This deck closes a robot's chassis from above and carries its electrics. Datum: mid-vehicle, x rearward, y right, mm.
- Frame, M5: x -192, -100, 96.7, 195.3 at y ±135; x ±92 at y ±170.
- Posts, M6: x -190, 194 at y ±167; x ±70 at y ±58.
- Scanner, 106 square at x -234, M5: x -256, -212 at y ±40.
- Switch bracket, 80 wide, M5: (-252.7, -167.5), (-279.1, -118.1), (-226.2, -153.3), (-252.7, -104).
- Buffers, M4: (146, ±110).
- Boxes, M4: x ±77 at y 95, 145; x 172 at y 49, 107; x -146 at y 101, 143.
- Boards, M3: x ±35, ±105 at y ±40; x 0, ±85 at y -159, -79.
- Resistors, M3: centres x ±156 at y -56, -87; holes offset (-9.15, 9.9), (9.15, -9.9).

Below, drive screws at x ±146±17, y ±158 to ±192, and motor plugs at x ±146, y 0, need access. The inner posts share 100 N. Two boards shed their heat into the deck. Ten yearly.

Everything sits on one level, so the deck is a single flat sheet, laser-cut with all its holes in one pass and never bent. I choose 3 mm 5052 aluminium, which also spreads the boards' heat.

The inner posts stand between frame screws 197 mm apart. The full 100 N at mid-span gives 4.9 N m. If only 100 mm of width carries it, the stress is 33 MPa.

The main plate is 412 x 360 mm. A tongue runs forward under the scanner, and a slanted wing supports the switch bracket.

Four notches, 46 mm wide, open the edge over the drive screws. Two openings of 56 x 60 mm over the motor plugs let in a finger and thumb, and have 12 mm corners so that an edging strip can follow them.

Frame and bracket holes are 6 mm for M5, to take up the scatter of folded neighbours. Holes for the boxes, resistors and boards suit pressed-in nuts and standoffs, so that these units can be removed from above.

CAD program (CadQuery, mm):

```python
"""Electronics deck."""

import math
import cadquery as cq

WHEELBASE = 292
AXLE_X = WHEELBASE / 2
THICK = 3
CLEAR = {3: 3.4, 4: 4.5, 5: 5.5, 6: 6.6}  # ISO 273 clearance holes
WALL = 4  # mean wall of the formed shell over the deck; the switch bracket is placed from the shell's left facet
DRAFT = 1  # to leave the forming tool
SKIRT_Z = 26
NOSE_TOP = 183
HALF_W = 212
NOSE_X, NOSE_HALF = -321, 102
SHOULDER_X = -262
FACET_Z = 147
CORNER_RUN = 32
SCANNER_X = -234
POST_X, POST_Y = (-190, 194), 167
WINDOW_AT = (62, 27)  # along the left facet and up it
PANEL_L = 80
PANEL_DOWN = 23
PANEL_GAP = 2
PANEL_BOLTS = [(end * 28, inward) for inward in (20, 50) for end in (-1, 1)]
SCANNER_BOLTS = (44, 80)
FLOOR_Z = 32
FLOOR_TOP = FLOOR_Z + THICK
FRAME_H = 83
DECK_Z = FLOOR_TOP + FRAME_H
DECK_FACE = DECK_Z + THICK
CLINCH = {3: (4.2, 6.3, 1.5), 4: (5.4, 7.9, 2), 5: (6.4, 8.7, 2)}  # shank, body and height of the clinch nuts
STANDOFF_D, STANDOFF_L = 4.2, 10
SHEET_CORNER = 4
BEAM_HALF = 33
PIVOT_FLANGE_T = 3
ROCKER_GAP = PIVOT_FLANGE_T + 0.3
BUFFER_Y = 110
MEMBER_BOLT_X, MEMBER_BOLT_Y = 13, 135
FRAME_HOLE = 6  # for M5, with room for the bends' scatter
MEMBERS = [(x + way * (BEAM_HALF + gap), way) for x, gap in ((-AXLE_X, 0), (AXLE_X, ROCKER_GAP)) for way in (-1, 1)]  # web, way of the flanges
FRAME_BOLTS = [(x + way * MEMBER_BOLT_X, side * MEMBER_BOLT_Y) for x, way in MEMBERS for side in (-1, 1)]
LIP_BOLTS = [(end * 92, side * 170) for end in (-1, 1) for side in (-1, 1)]
DECK_X, DECK_HALF = (-204, 208), 180
DECK_NOSE_X, DECK_NOSE_HALF, DECK_CORNER = -290, 58, 8
HAND_HOLE, HAND_HOLE_R = (56, 60), 12  # in the deck over each axle: finger and thumb reach both motor plugs
HAND_HOLES = [(-AXLE_X, 0), (AXLE_X, 0)]
ACCESS_W, ACCESS_Y = 46, 153  # notch in the deck over each drive, for its block and clamp screws
WING_HALF, WING_SET = PANEL_L / 2 + 6, 4  # the deck's wing under the switch panel
LOAD_POSTS = [(end * 70, side * 58) for end in (-1, 1) for side in (-1, 1)]  # bear the payload under the middle of the shell
BOARD_INSET = 5
BOARD_Z = DECK_Z + STANDOFF_L
DRIVER_BOARD, DRIVER_X = (80, 90), 70
POWER_BOARD, POWER_AT = (180, 90), (0, -119)  # between the deck's screws
BOARD_SPAN = 150  # a longer board has two more standoffs
RESISTOR_PITCH = (18.3, 19.8)
RESISTOR_X, RESISTOR_Y = 156, (-56, -87)  # for the left and the right motor
COMPUTER, COMPUTER_AT, COMPUTER_EAR_Y = (140, 100, 34), (0, 120), 25
ROUTER, ROUTER_AT = (44, 50, 24), (172, 78)
IMU, IMU_AT = (28, 36, 24), (-AXLE_X, 122)
EAR = 14


def tan(degrees):
    return math.tan(math.radians(degrees))


def facet_plane(start, end, run):
    """The sloping face over the skirt line from start to end; x runs along its lower edge, z points out."""
    along = (cq.Vector(*end) - cq.Vector(*start)).normalized()
    out = along.cross(cq.Vector(0, 0, 1))
    foot = cq.Vector(*start, FACET_Z) - out * ((FACET_Z - SKIRT_Z) * tan(DRAFT))
    return cq.Plane(foot, along, out * (NOSE_TOP - FACET_Z) + cq.Vector(0, 0, run))


def level_plane(at, z, x_dir=(1, 0, 0)):
    return cq.Plane((*at, z), x_dir, (0, 0, 1))


LEFT_FACET = facet_plane((NOSE_X, -NOSE_HALF), (SHOULDER_X, -HALF_W), CORNER_RUN)
POSTS = [(x, side * POST_Y) for x in POST_X for side in (-1, 1)]
PANEL_KNEE = LEFT_FACET.toWorldCoords((WINDOW_AT[0], WINDOW_AT[1] - PANEL_DOWN, -WALL - PANEL_GAP))
PANEL_FOOT = level_plane((PANEL_KNEE.x, PANEL_KNEE.y), DECK_FACE, LEFT_FACET.xDir)
SIGNS = [(i, j) for i in (-1, 1) for j in (-1, 1)]


def board_holes(size):
    middle = [(0, -1), (0, 1)] if size[0] > BOARD_SPAN else []
    return [(i * (size[0] / 2 - BOARD_INSET), j * (size[1] / 2 - BOARD_INSET)) for i, j in SIGNS + middle]


def ear_holes(size, across=(0,)):
    return [(end * (size[0] + EAR) / 2, y) for end in (-1, 1) for y in across]


def placed(place, points):
    return [place.toWorldCoords((x, y, 0)).toTuple()[:2] for x, y in points]


DRIVERS = [level_plane((-DRIVER_X, 0), BOARD_Z), level_plane((DRIVER_X, 0), BOARD_Z, (-1, 0, 0))]
POWER = level_plane(POWER_AT, BOARD_Z)
COMPUTER_PLACE, ROUTER_PLACE = level_plane(COMPUTER_AT, DECK_FACE), level_plane(ROUTER_AT, DECK_FACE, (0, 1, 0))
IMU_PLACE = level_plane(IMU_AT, DECK_FACE, (0, -1, 0))
COMPUTER_EARS = ear_holes(COMPUTER, (-COMPUTER_EAR_Y, COMPUTER_EAR_Y))
STANDOFFS = [p for place, size in ((DRIVERS[0], DRIVER_BOARD), (DRIVERS[1], DRIVER_BOARD), (POWER, POWER_BOARD)) for p in placed(place, board_holes(size))]
BOX_BOLTS = placed(COMPUTER_PLACE, COMPUTER_EARS) + placed(ROUTER_PLACE, ear_holes(ROUTER)) + placed(IMU_PLACE, ear_holes(IMU))
RESISTORS = [level_plane((end * RESISTOR_X, y), DECK_FACE) for end in (-1, 1) for y in RESISTOR_Y]
RESISTOR_HOLES = [(end * RESISTOR_PITCH[0] / 2, -end * RESISTOR_PITCH[1] / 2) for end in (-1, 1)]
RESISTOR_BOLTS = [p for place in RESISTORS for p in placed(place, RESISTOR_HOLES)]
SCANNER_HOLES = [(SCANNER_X + i * SCANNER_BOLTS[0] / 2, j * SCANNER_BOLTS[1] / 2) for i, j in SIGNS]
BUFFERS = [(AXLE_X, -BUFFER_Y), (AXLE_X, BUFFER_Y)]
POST_FEET = [*POSTS, *LOAD_POSTS]
PANEL_SPOTS = placed(PANEL_FOOT, PANEL_BOLTS)


def rounded_rect(width, height, radius):
    return cq.Sketch().rect(width, height).vertices().fillet(radius)


nose = [(DECK_X[0], DECK_HALF), (DECK_X[0], DECK_NOSE_HALF + 20), (DECK_X[0] - 20, DECK_NOSE_HALF), (DECK_NOSE_X, DECK_NOSE_HALF), (DECK_NOSE_X, -DECK_NOSE_HALF)]
wing = placed(PANEL_FOOT, [(-WING_HALF, WING_SET), (WING_HALF, WING_SET)])

deck = (
    cq.Workplane("XY")
    .polyline([*nose, *wing, (DECK_X[0], -DECK_HALF), (DECK_X[1], -DECK_HALF), (DECK_X[1], DECK_HALF)])
    .close()
    .extrude(THICK)
    .edges("|Z")
    .fillet(DECK_CORNER)
    .rarray(WHEELBASE, 2 * DECK_HALF, 2, 2)
    .placeSketch(rounded_rect(ACCESS_W, 2 * (DECK_HALF - ACCESS_Y), SHEET_CORNER))
    .cutBlind(THICK)
    .pushPoints(HAND_HOLES)
    .placeSketch(rounded_rect(*HAND_HOLE, HAND_HOLE_R))
    .cutBlind(THICK)
)
for d, spots in ((FRAME_HOLE, FRAME_BOLTS + LIP_BOLTS + PANEL_SPOTS), (CLEAR[6], POST_FEET), (CLEAR[5], SCANNER_HOLES), (CLEAR[4], BUFFERS),
                 (CLINCH[4][0], BOX_BOLTS), (CLINCH[3][0], RESISTOR_BOLTS), (STANDOFF_D, STANDOFFS)):
    deck = deck.pushPoints(spots).circle(d / 2).cutBlind(THICK)

result = deck
```
